A screen's mounting plate has to rotate between landscape and portrait on a steel bracket. Design the bolt at the centre.

From the bracket's front face forward come a 1 mm plastic washer, the plate's 2 mm floor and another 1 mm plastic washer. The floor lies in a dish whose flat part is 37 mm across. The screen's back closes the dish 7.5 mm in front of the bracket's face. Behind that face follow 2.5 mm of bracket, two disc springs of 1 mm each as pressed, and an M8 locknut 9.2 mm high. The bracket tilts on a block, whose round front passes 17.5 mm behind the face. At the end of the upward tilt, 117°, the block's flat top slants nearer: it is 15.1 mm behind the face at 3.5 mm from the bolt's axis. A wide screen meets the arm that carries it sooner. All holes are 8.2 mm.

The disc springs press with 1 kN. The screen weighs 90 N, 37.5 mm in front of the bracket. It is tightened from the front with a hex key; 50,000 a year, indoor use.

Only 3.5 mm is free between the front washer and the screen's back. A standard M8 button head is 4.4 mm high and would touch the screen, so this is a special: a flat head 3 mm high, which stays 0.5 mm clear.

The head is 21 mm across and spreads the springs' 1 kN over the plastic washer at about 1,000 / 294 = 3.4 MPa, so the plate turns smoothly. It takes a 5 mm key, 2.8 mm deep.

Below the head the bolt is 19 mm long. The stack and the locknut take 17.7 mm, so the nut is fully engaged, and the tip stays 2.5 mm clear of the block's round front. At 117° of tilt the tip's edge is only 0.1 mm from the block's flat top, so with a bare plate the tip ends the tilt there and may mark the paint; a wide screen stops sooner. The first 5 mm are plain, so the washers and the plate turn on a smooth shank and not on thread.

I cold-head it from 23MnB4, roll the thread, harden it to class 8.8 and zinc-plate it.

The model, in FreeCAD:

```python
"""Hub bolt. z = 0 is the head's underside, 4 mm in front of the bracket's face; +z points to the screen."""

import math

import FreeCAD as App
import Part
from FreeCAD import Vector

HUB_HEAD, HUB_HEAD_H, HUB_SHANK, HUB_L = 21, 3, 5, 19
KEY, SOCKET = 5, 2.8
CHAMFER = 0.5

# Half section in the XZ plane, from the tip up to the head
profile = Part.makePolygon([
    Vector(0, 0, -HUB_L),
    Vector(8 / 2 - CHAMFER, 0, -HUB_L),
    Vector(8 / 2, 0, -HUB_L + CHAMFER),
    Vector(8 / 2, 0, -HUB_SHANK - 1.5),
    Vector(7.2 / 2, 0, -HUB_SHANK - 1.5),
    Vector(7.2 / 2, 0, -HUB_SHANK),
    Vector(8 / 2, 0, -HUB_SHANK),
    Vector(8 / 2, 0, 0),
    Vector(HUB_HEAD / 2, 0, 0),
    Vector(HUB_HEAD / 2, 0, HUB_HEAD_H - CHAMFER),
    Vector(HUB_HEAD / 2 - CHAMFER, 0, HUB_HEAD_H),
    Vector(0, 0, HUB_HEAD_H),
    Vector(0, 0, -HUB_L),
])
bolt = Part.Face(profile).revolve(Vector(0, 0, 0), Vector(0, 0, 1), 360)

# Hex socket, KEY across flats
r = KEY / math.cos(math.pi / 6) / 2
corners = [
    Vector(r * math.cos(i * math.pi / 3), r * math.sin(i * math.pi / 3), HUB_HEAD_H)
    for i in range(6)
]
hexagon = Part.Face(Part.makePolygon(corners + [corners[0]]))
socket = hexagon.extrude(Vector(0, 0, -SOCKET))

result = bolt.cut(socket)
Part.show(result)
```
